We need the front of a toy cat's head, 84 mm wide. x is across, y the height above the floor, z forward from the joint with the rear shell.

- Rear shell: 2.2 x 8 mm tapping screws from behind at (±23, 125), meeting this part at z 22, and (0, 171) at z 8. On its rim stands a tongue 1 mm high and 0.9 mm thick, 1 mm in from the outside, except at the neck and ears.
- Neck, upright at x 0, z 0: stem 26 mm; flange 31 mm from y 116 to 118.4, its front lug reaching 19 mm; a 1.5 mm friction ring beneath. The head turns 75 degrees each way.
- Nose: oval foot 17 x 10.8 mm at y 142.8, z 42, screwed from inside with a 2.2 x 6.5 mm tapping screw.
- Ears: chord middles at (±31.3, 162), pointing out 57 degrees from upright. Each has a flange 23 x 2.4 mm, from 14 mm up the chord to 9 mm down it, starting 7 mm inside the chord and reaching z 9.5, and a 3.8 mm hole 7.5 down the chord and 2 inside.
- Printed eyes at (±14.8, 161.5), lit from behind.
- Loads: 133 N down on the crown; 90 N on nose or ear.
- 100,000 a year.

The eyes are printed and lit from behind, which asks for an unbroken, light-coloured wall. White ABS, 2 mm thick, gives both, and it moulds in one piece with the muzzle. All inner features run along z, so they draw out through the joint.

The push on the crown has to reach the neck's flange. Two ribs at x ±8 stand over the flange and carry it. A plate below the flange keeps the head from lifting off, and a step in the bore squeezes the friction ring.

Each ear's flange lies in notches in two ribs, and a 3.6 mm pin enters its hole to take the pull. The nose sits in a pocket with a 1.6 mm floor and a 2.5 mm screw hole.

The muzzle runs into the head with a 4 mm blend. The mouth is a groove 1.5 mm wide and 0.9 mm deep.

The model, in CadQuery:

```python
"""Face shell."""

import math
import cadquery as cq

HEAD = [(106, 0), (114, -34, 34, 20, 29), (122, -40, 40, 28.5, 38), (134, -42, 42, 34, 42), (148, -40.5, 40.5, 35, 39), (162, -35.5, 35.5, 30.5, 30.5),
        (173, -26.5, 26.5, 23, 21.5), (183, 0)]
HEAD_FULL = (2.1, 2.4)
MUZZLE = [(113, 0), (121, -25.5, 25.5, 1, 24), (131, -30, 30, 1, 28), (143, -25.5, 25.5, 1, 25.8), (153, 0)]
MUZZLE_FULL, MUZZLE_ROOT = (2, 2.55), 23  # it starts inside the head, this far ahead of the seam
EAR_AT, EAR_LEAN, EAR_RAKE = (31.3, 162), 57, 0.05  # the rake: backward for each millimetre out
EAR = [(-7, -19.6, 17.3, 1.08), (-4, -18.5, 17.4, 1.06), (2, -15.8, 17.2, 1), (12.5, -8, 17.1, 0.74), (22.9, 1.8, 16.7, 0.46), (26.5, 6.3, 16.2, 0.35), (28.6, 9.8, 15.2, 0.22), (29.5, 12.2, 13.6, 0.06)]
EAR_SECTION = [(0, 0), (0.09, 2.5), (0.35, 4.1), (0.7, 5.8), (0.93, 5.6), (1, 0), (0.94, -7), (0.7, -7.8), (0.35, -5.3), (0.09, -2.8)]  # share of the width, forward
NOSE = [(42, 142.8, 8.5, 5.4), (45.5, 142.8, 8.35, 5.25), (48.5, 142.6, 7.8, 4.9), (50.7, 142.1, 6.2, 4), (51.9, 141.6, 3.5, 2.3), (52.3, 141.4, 0.6, 0.4)]  # forward, height, half width, half height
MUZZLE_BLEND = 4
MOUTH = [(0, 128.4), (3, 127), (8, 125.9), (14, 125.8), (21, 127.5), (28, 131.6)]
MOUTH_W, MOUTH_DEEP = 1.5, 0.9
DRAFT, RIB_DRAFT = 1, 0.7  # degrees
LEAN = math.tan(math.radians(DRAFT))


def stations(rows, wall, count=29):
    """Sections (place, middle, half width, below, above) at even turns from tip to tip, on smooth curves through the rows, less a wall."""
    centre, reach = (rows[0][0] + rows[-1][0]) / 2, (rows[-1][0] - rows[0][0]) / 2
    turns = [math.acos((centre - r[0]) / reach) for r in rows[1:-1]]
    keys = [((r[1] + r[2]) / 2, *(v / math.sin(t) for v in ((r[2] - r[1]) / 2, r[3], r[4]))) for r, t in zip(rows[1:-1], turns)]
    turns, keys = [0, *turns, math.pi], [(rows[0][1], *keys[0][1:]), *keys, (rows[-1][1], *keys[-1][1:])]
    steps = [b - a for a, b in zip(turns, turns[1:])]
    rates = [[(v - u) / h for u, v in zip(a, b)] for a, b, h in zip(keys, keys[1:], steps)]
    slopes = [[0] * 4, *([(p * k + q * h) / (h + k) for p, q in zip(a, b)] for a, b, h, k in zip(rates, rates[1:], steps, steps[1:])), [0] * 4]

    def at(turn):
        i = sum(start <= turn for start in turns) - 1
        t, h = (turn - turns[i]) / steps[i], steps[i]
        key = [(1 + 2 * t) * (1 - t) ** 2 * a + t * (1 - t) ** 2 * h * p + t * t * (3 - 2 * t) * b + t * t * (t - 1) * h * q for a, b, p, q in zip(keys[i], keys[i + 1], slopes[i], slopes[i + 1])]
        return centre - reach * math.cos(turn), key[0], *(v * math.sin(turn) for v in key[1:])

    found = []
    for k in range(count):
        turn = 0.05 + (math.pi - 0.1) * k / (count - 1)
        here, before, after = at(turn), at(turn - 0.01), at(turn + 0.01)
        rise = [math.atan2(b - a, after[0] - before[0]) for a, b in zip(before[2:], after[2:])]
        found.append((here[0] + wall * math.sin(rise[0]), here[1], *(v - wall * math.cos(r) for v, r in zip(here[2:], rise))))
    return found


def arch(x, middle, half, high, full):
    """Half a section, standing on the seam, with draft from the seam on."""
    lean = min(1.5 * LEAN * abs(high), 0.2 * half)
    fine = [cq.Vector(x, middle + half, 0)]
    for k in range(1, 200):
        c, s = math.cos(k * math.pi / 200), math.sin(k * math.pi / 200)
        r = (abs(c) ** full + s ** full) ** (-1 / full)
        fine.append(cq.Vector(x, middle + (half - lean * r * s) * r * c, high * r * s))
    fine.append(cq.Vector(x, middle - half, 0))
    run = [0]
    for a, b in zip(fine, fine[1:]):
        run.append(run[-1] + (b - a).Length)
    points = [fine[0]]
    for k in range(1, 14):
        s = run[-1] * k / 14
        i = sum(r <= s for r in run) - 1
        points.append(fine[i] + (fine[i + 1] - fine[i]) * ((s - run[i]) / (run[i + 1] - run[i])))
    points.append(fine[-1])
    ways = [cq.Vector(0, -lean, way * high).normalized() * (run[-1] / 14) for way in (1, -1)]
    curve = cq.Edge.makeSpline(points, tangents=ways, parameters=list(range(15)), scale=False)
    return cq.Wire.assembleEdges([curve, cq.Edge.makeLine(fine[-1], fine[0])])


def closed(arches):
    """Lofts arches that stand on z = 0, and closes the loft with a true plane there."""
    faces = sorted(cq.Solid.makeLoft(arches).Faces(), key=lambda f: max(abs(e.positionAt(0.5).z) for e in f.Edges()))
    seam = cq.Face.makeFromWires(faces[0].outerWire())
    return cq.Solid.makeSolid(cq.Shell.makeShell([seam, *faces[1:]])).fix()


def form(rows, full, side, wall=0.0, count=29):
    """The half of a form that lies above (side 1) or below (-1) its seam, z = 0; with a wall."""
    return closed([arch(x, middle, half, above if side > 0 else -below, full[side > 0]) for x, middle, half, below, above in stations(rows, wall, count)])


def head_form(side, wall=0.0):
    """Head pieces have x across, y up from the floor and z forward from the seam."""
    return form(HEAD, HEAD_FULL, side, wall).rotate(cq.Vector(0, 0, 0), cq.Vector(0, 0, 1), 90)


def muzzle_form(wall=0.0):
    return form(MUZZLE, MUZZLE_FULL, 1, wall, 21).rotate(cq.Vector(0, 0, 0), cq.Vector(0, 0, 1), 90).translate(cq.Vector(0, 0, MUZZLE_ROOT))


def face_form():
    face = cq.Workplane(obj=head_form(1)).union(cq.Workplane(obj=muzzle_form()))
    crease = face.edges().filter(lambda e: e.positionAt(0.5).z > 3).sort(lambda e: e.Length())[-1]
    return crease.fillet(MUZZLE_BLEND).val()


def ear_form(play=0.0):
    """The left ear before it is dished: x along the chord, downward, y out from it, z forward."""
    rings = []
    for k, (out, low, high, share) in enumerate(EAR):
        points = [cq.Vector(play - low - along * (high - low + 2 * play), out - play * (k == 0), forward * (share + play / 5) - EAR_RAKE * out) for along, forward in EAR_SECTION]
        rings.append(ring(points))
    return cq.Solid.makeLoft(rings)


def ring(points):
    return cq.Wire.assembleEdges([cq.Edge.makeSpline(points, periodic=True, parameters=list(range(len(points) + 1)))])


WALL = 2
RIB = 1.3
PLAY = 0.15  # each side, between mouldings
LIP_H, LIP_STEP = 1, 0.9  # the tongue and rebate along the seams
PILOT = 1.85
CLEAR = 2.5
BOSS = 4.6
FLOOR = 1.6
NECK_D = 26
NECK_FLANGE = (31, 2.4)
NECK_FLANGE_Y = 116
NECK_LUG_R = 19
NECK_PLATE_Y, RING_CORD, RING_SQUEEZE = 113.4, 1.5, 0.25  # in silicone grease, the ring holds the head with about 0.04 N m
HEAD_SCREWS = [(23, 125, 22), (-23, 125, 22), (0, 171, 8)]  # x, y, and z where post and boss meet
NECK_RIBS, NECK_RIB_Y = 8, (115, 128)  # beside the axis; they carry a push on the head down to the flange
EAR_FLANGE_X, EAR_FLANGE_T, EAR_FLANGE_Z, EAR_RIBS = (-14, 9), 2.4, (-11.5, 9.5), (-12, 7.5)  # both ribs of each shell hold the flange, before and behind
EAR_PIN_AT, EAR_PIN_D = (EAR_RIBS[1], -2), 3.6  # half of the pin stands in each shell


def peg(d, at, tip, root, draft=RIB_DRAFT):
    """A round boss or core pin along z that is d across at its tip and grows toward its root."""
    high = abs(root - tip)
    return cq.Solid.makeCone(d / 2, d / 2 + high * math.tan(math.radians(draft)), high, cq.Vector(*at, tip), cq.Vector(0, 0, root - tip))


def rod(d, at, z0, z1):
    return cq.Solid.makeCylinder(d / 2, abs(z1 - z0), cq.Vector(*at, min(z0, z1)))


def rib(size, at, tip, root, draft=RIB_DRAFT):
    """A rib or pocket along z that has this size at its tip and grows toward its root."""
    grow, way = abs(root - tip) * math.tan(math.radians(draft)), math.copysign(1, root - tip)
    corner = cq.Plane(origin=(at[0] - size[0] / 2, at[1] + way * size[1] / 2, tip), xDir=(1, 0, 0), normal=(0, -way, 0))
    return cq.Solid.makeWedge(size[0], abs(root - tip), size[1], -grow, -grow, size[0] + grow, size[1] + grow).moved(cq.Location(corner))


def block(x, y, z):
    return cq.Solid.makeBox(abs(x[1] - x[0]), abs(y[1] - y[0]), abs(z[1] - z[0]), cq.Vector(min(x), min(y), min(z)))


def pilot(at, mouth, end, d=PILOT):
    """A cored hole that is d across at its mouth."""
    return peg(d, at, mouth, end, -RIB_DRAFT)


def boss(at, tip, root, d=BOSS):
    """A boss for a tapping screw, cored down to the wall that it stands on."""
    return peg(d, at, tip, root).cut(pilot(at, tip, root))


def lip(forms, side, gaps):
    """The tongue that stands on the rear (side -1) shell's rim, or the rebate for it in this one (side 1)."""
    rim = lambda wall: cq.Workplane(obj=forms(-1, wall)).faces(">Z").val().outerWire()
    outer, inner, high = (LIP_STEP, WALL + 0.3, LIP_H + 0.2) if side > 0 else (LIP_STEP + 0.1, WALL - 0.1, LIP_H)
    strip = cq.Solid.extrudeLinear(rim(outer), [rim(inner)], cq.Vector(0, 0, high))
    return strip.cut(*gaps(0 if side > 0 else 0.3)).clean()


def both_ears(shapes):
    place = cq.Location(cq.Vector(*EAR_AT, 0), cq.Vector(0, 0, 1), -EAR_LEAN)
    left = [shape.moved(place) for shape in shapes]
    return left + [shape.mirror("YZ") for shape in left]


def ear_nests(play=PLAY):
    size = (EAR_FLANGE_X[1] - EAR_FLANGE_X[0] + 2 * play, EAR_FLANGE_T + 2 * play + 0.1)
    flange = [rib(size, (sum(EAR_FLANGE_X) / 2, EAR[0][0] + EAR_FLANGE_T / 2), z + math.copysign(play, z), 0) for z in EAR_FLANGE_Z]
    return both_ears([ear_form(play).fuse(*flange).clean()])


def upright(d, y0, y1):
    """A cylinder on the neck's axis."""
    return cq.Solid.makeCylinder(d / 2, y1 - y0, cq.Vector(0, y0, 0), cq.Vector(0, 1, 0))


def neck_bore():
    """The hole for the neck, and the step in which the friction ring is squeezed."""
    return [upright(NECK_D + 2 * PLAY, 100, NECK_FLANGE_Y), upright(NECK_D + 2 * (RING_CORD - RING_SQUEEZE), NECK_FLANGE_Y - RING_CORD - 0.3, NECK_FLANGE_Y)]


def head_ribs(half):
    """The plate under the neck's flange, two deep ribs over it, and the ribs that nest the ears."""
    plate = rib((2 * NECK_LUG_R, NECK_FLANGE_Y - 0.3 - NECK_PLATE_Y), (0, (NECK_FLANGE_Y - 0.3 + NECK_PLATE_Y) / 2), 0, 45 * half)
    reach = NECK_LUG_R if half > 0 else math.sqrt((NECK_FLANGE[0] / 2) ** 2 - (NECK_RIBS - RIB) ** 2)
    notch = rib((40, 2 * NECK_FLANGE[1] + 0.2), (0, NECK_FLANGE_Y), half * (reach + 0.5), 0)
    over = [rib((RIB, NECK_RIB_Y[1] - NECK_RIB_Y[0]), (side * NECK_RIBS, sum(NECK_RIB_Y) / 2), 0, 55 * half).cut(notch) for side in (1, -1)]
    return [plate, *over, *both_ears([rib((RIB, 16), (x, EAR[0][0] + 5.7), 0, 40 * half) for x in EAR_RIBS])]


def ear_pins(half):
    """They pass through the ears' roots, and take a pull."""
    inside = head_form(half, WALL / 2)
    return [pin.intersect(inside) for pin in both_ears([peg(EAR_PIN_D, EAR_PIN_AT, 0, 30 * half)])]


def head_lip_gaps(grow):
    return [block((-NECK_LUG_R - 1.5 - grow, NECK_LUG_R + 1.5 + grow), (100, 120), (-1, 3)), *both_ears([block((-20 - grow, 21 + grow), (-8, 10), (-1, 3))])]


def nose_pocket(grow=0.0):
    z, y, half_width, half_height = NOSE[0]
    return (
        cq.Workplane("XY", origin=(0, y, z - grow))
        .ellipse(half_width + grow + 0.05, half_height + grow + 0.05)
        .workplane(offset=15 + grow)
        .ellipse(half_width + grow + 0.2, half_height + grow + 0.2)
        .loft(ruled=True)
        .val()
    )


def mouth_groove():
    z = MUZZLE_ROOT + 8
    lips = [[cq.Vector(x, y + way * MOUTH_W / 2, z) for x, y in MOUTH] for way in (1, -1)]
    outline = cq.Wire.assembleEdges([
        cq.Edge.makeSpline(lips[0]),
        cq.Edge.makeLine(lips[0][-1], lips[1][-1]),
        cq.Edge.makeSpline(lips[1]),
        cq.Edge.makeLine(lips[1][0], lips[0][0]),
    ])
    half = cq.Solid.extrudeLinear(outline, [], cq.Vector(0, 0, 24))
    groove = half.fuse(half.mirror("YZ")).clean()
    return groove.cut(muzzle_form(MOUTH_DEEP), head_form(1, MOUTH_DEEP / 2)).clean()


room = head_form(1, WALL).fuse(muzzle_form(WALL)).clean()
room = room.cut(nose_pocket(FLOOR), *head_ribs(1)).clean()
room = room.cut(*[boss((x, y), z, 55) for x, y, z in HEAD_SCREWS]).clean()

shell = face_form()
shell = shell.cut(mouth_groove()).clean()
shell = shell.cut(room).clean()
shell = shell.cut(lip(head_form, 1, head_lip_gaps)).clean()
shell = shell.cut(*neck_bore(), *ear_nests()).clean()
shell = shell.fuse(*ear_pins(1)).clean()
shell = shell.cut(nose_pocket(), rod(CLEAR, (0, NOSE[0][1]), NOSE[0][0] - 3, NOSE[0][0] + 1)).clean()

result = cq.Workplane(obj=shell)
```
